After a furnace run, the hot load is lowered into a bay and cooled by nitrogen from four upright blow tubes. This part feeds one of the two rear tubes from a header and is the tube's only support.

Distances are from the lift's axis; heights are from the header's middle.

- Header: square stainless steel 304 tube with a 2 mm wall. Its front face is 202.5 mm behind the axis. The gas leaves through this face, 122 mm to one side.
- Blow tube: stainless steel 304, 14 mm outside, 10 mm bore, 150 mm long, open at its foot. It stands upright 140 mm behind the axis and 122 mm to the side, with its foot at 38 mm.
- Pass nitrogen at 2 bar to the tube's eight 1.5 mm jets without throttling them.
- A stage of 135 mm radius travels up and down the axis; stay clear of it.
- A load at up to 1050 °C stands on the axis, from about 60 mm upward.
- Quantity: 100 a year.

Gas has to turn from level to upright within 62.5 mm, and the same piece has to hold the blow tube. One bent tube does both, with a joint only at each end. I use 304 stainless steel: it welds to the header and the blow tube, and it stands the heat of the load nearby, where a plastic hose would not.

The tube is 10 mm outside, to fit the blow tube's bore, with a 1 mm wall. In a plain 10 mm bore it has no play, and a tube slightly over size won't go in, so I'm asking the blow tube's designer to drill its foot out to 10.2 mm, 10 mm deep. That still leaves the blow tube a 1.9 mm wall there. The arm stays plain 10 mm tube and goes in with 0.2 mm of play. Its 8 mm bore gives 50 mm², against 8 × 1.77 = 14 mm² for the jets, so the arm doesn't throttle them.

The single 90° bend has a radius of 25 mm, 2.5 times the diameter, which keeps the thin wall from flattening. It leaves 21 mm of straight tube at the top: 8 mm goes up into the blow tube and lines it up, and 13 mm stays free below for the welding torch. At the other end the tube goes 3 mm into the header, through its 2 mm wall, and is welded round outside.

The model, in CadQuery:

```python
"""Short quench arm.

The origin is the middle of the tube's end inside the header, 205.5 mm behind the lift's axis
and 122 mm to the side. y points to the rear and z up. HEADER_Z and BLOW_Z are heights above the floor.
"""

import cadquery as cq

POST_Y = 215
HEADER = 25
HEADER_Z = 922
TUBE_WALL = 1
ARM_D = 10
BLOW_Z = 960
BLOW_SOCKET = 8
BLOW_REAR = (122, 140)
ARM_ROOT_Y = POST_Y - HEADER / 2 + 3


def bent_tube(points, outer, inner, radius):
    start, corner, end = points
    path = (
        cq.Workplane("YZ")
        .moveTo(*start)
        .lineTo(corner[0] + radius, corner[1])
        .tangentArcPoint((-radius, radius), relative=True)
        .lineTo(*end)
    )
    return (
        cq.Workplane("XZ", origin=(0, *start))
        .circle(outer / 2)
        .circle(inner / 2)
        .sweep(path)
    )


def arm_tube(y):
    """Corners, outside, bore and bend radius of the arm to a blow tube at y."""
    return [(0, 0), (y - ARM_ROOT_Y, 0), (y - ARM_ROOT_Y, BLOW_Z + BLOW_SOCKET - HEADER_Z)], ARM_D, ARM_D - 2 * TUBE_WALL, 2.5 * ARM_D


y = BLOW_REAR[1]

result = bent_tube(*arm_tube(y))
```
